Two small motors sit end to end in the aluminium barrel of a robot finger, under a plastic cover that keeps their heat in. This piece leads heat from the barrel out through the cover, on the finger's back. It stands on a flat of the barrel, 22 mm long and 10.7 mm wide. At the flat's rear end the barrel rises in a shoulder, and at its front end stands the flange of a gear cap, both up to 1.9 mm above the flat; the piece is set down between them. The cover leaves a slot 10.2 mm wide over that flat, and along the slot's sides the cover's outside lies 2.4 to 2.8 mm above it. Nothing loads the piece except a hand that picks the robot up. It works in still room air, and 40 a year are needed.

What counts is metal in the open air and a good seat on the barrel. A ribbed strip does both. It is 9.6 mm wide, which leaves 0.3 mm to each side of the slot, and 3.2 mm high, so that its outer fins stand 0.4 to 0.8 mm proud of the cover beside them.

Five fins, 1 mm thick with gaps of 1.15 mm, stand on a base of 1.4 mm. Across the top, the surface measures 24 mm along its contour against 9.6 for a plain strip: 2.5 times the area. How much cooler the motors stay needs a test, because still air takes little heat from so small a piece.

The section is constant, so long strips are milled from 6063 bar, with four grooves 1.8 mm deep, and sawn to length. Ribbed profile of just this section isn't a stock size, and the 0.9 m that 40 pieces take in a year doesn't pay for a die.

The piece is 21.6 mm long, give or take 0.2, which leaves 0.2 to 0.6 mm free between the barrel's shoulder and the gear cap. At the flat's full 22 mm it would have no play there, and one that is sawn slightly long wouldn't reach its seat. Black anodising helps it radiate. The plain underside gives a full face for bonding.

The part in CadQuery (millimetres):

```python
"""Long heat sink."""

import cadquery as cq

SINK_WIDTH = 9.6
SINK_HEIGHT = 3.2
SINK_FINS = 5
LONG_SINK = 22  # the barrel's flat
SINK_PLAY = 0.4  # between the barrel's shoulder and the gear cap


def sink_section():
    """Corners of the ribbed strip on the back of a segment."""
    fin, web = 1, 1.4
    step = (SINK_WIDTH - fin) / (SINK_FINS - 1)
    grooves = [(y + dy, z) for y in (fin - SINK_WIDTH / 2 + k * step for k in range(SINK_FINS - 1)) for dy, z in ((0, SINK_HEIGHT), (0, web), (step - fin, web), (step - fin, SINK_HEIGHT))]
    return [(-SINK_WIDTH / 2, 0), (-SINK_WIDTH / 2, SINK_HEIGHT), *grooves, (SINK_WIDTH / 2, SINK_HEIGHT), (SINK_WIDTH / 2, 0)]


length = LONG_SINK - SINK_PLAY

result = cq.Workplane("YZ").polyline(sink_section()).close().extrude(-length)
```
